Two optical sensors hang from a machine's ceiling and look down at a wafer stack in front of them. The shroud carries and hides them.

The datum is the lower end of the hanger's rear face: x across, y to the rear, z up.
- Hanger: a bar 54 mm wide, from y = -12 to 0, with M3 threads in both edges at y = -6, z = 30 and 230.
- Ceiling at z = 270.
- Left wall: a separate flat 1.5 mm stainless sheet, outer face at x = -28.5, from y = -129 to 0, to be joined flush.
- Sensors: 52 x 44 x 30 mm, 90 g each, fixed by their broad face to the inside of the right wall. Middles at y = -92, z = 85 and y = -52, z = 38. Each has two M3 threads 30 mm apart along its line of sight, and looks forward, 28° below level.
- Filtered air passes; no dust ledges. 20 a year.

The sensors need a stiff right wall and a free view, and the air needs smooth faces. The shroud is one sheet of 1.5 mm stainless 304, laser cut and folded twice: a 143 mm deep right wall, a 57 mm front and a 14 mm lip on the left.

A full channel would have two 143 mm legs only 54 mm apart, and the second would strike an ordinary brake's punch as it folds up. The short lip avoids that. The separate left wall is butt-welded to it, away from the corner, where the seam can be dressed flush before brushing.

The lower front is cut away at a slant, and the front wall starts at z = 96, so both lines of sight leave freely. Two pairs of 3.4 mm holes, turned by 28°, set the sensors' aim. Two more fix the right wall to the hanger. The top ends 0.5 mm under the ceiling.

CAD program (CadQuery, mm):

```python
"""Sensor shroud. Too deep for the brake as one channel: its left side is butt-welded to a lip, and the seam dressed flush."""

import math
import cadquery as cq

CEILING_Z = 1590
SHEET = 1.5
SEAM = 0.5
CLEAR = {3: 3.4, 4: 4.5, 5: 5.5, 6: 6.6}
SHROUD = (57, 143)
SHROUD_Z = 1320
SHROUD_TILT = 28
SHROUD_LIP = 14
HANGER_T = 12
SHROUD_ROWS = (30, 230)
STACK_SENSORS, STACK_SENSOR_SCREWS = [(-92, 85), (-52, 38)], (-15, 15)  # the height is read on the matt spacer that covers each wafer

x, d = SHROUD[0] / 2, SHROUD[1]

# Sheet on the left of a line, bent at each corner to an inside radius of one thickness.
part = (
    cq.Workplane("XY")
    .polyline([
        (-x, SHROUD_LIP - d), (-x, -d), (x, -d), (x, 0),
        (x - SHEET, 0), (x - SHEET, SHEET - d), (SHEET - x, SHEET - d), (SHEET - x, SHROUD_LIP - d),
    ])
    .close()
    .extrude(CEILING_Z - SHROUD_Z - SEAM)
    .edges("|Z").edges(">>Y[1]").fillet(SHEET)
    .edges("|Z").edges("<Y").fillet(2 * SHEET)
)

# Cut away at a slant, where the sensors look down at the container.
part = part.cut(
    cq.Workplane("YZ")
    .polyline([(-d, 0), (-73, 0), (4 - d, 75), (4 - d, 96), (-d, 96)])
    .close()
    .extrude(x, both=True)
)

hanger_holes = [(-HANGER_T / 2, z) for z in SHROUD_ROWS]
tilt = math.radians(SHROUD_TILT)
sensor_holes = [
    (y + s * math.cos(tilt), z + s * math.sin(tilt))
    for y, z in STACK_SENSORS
    for s in STACK_SENSOR_SCREWS
]
part = part.cut(
    cq.Workplane("YZ")
    .pushPoints(hanger_holes + sensor_holes)
    .circle(CLEAR[3] / 2)
    .extrude(x)
)

result = part
```
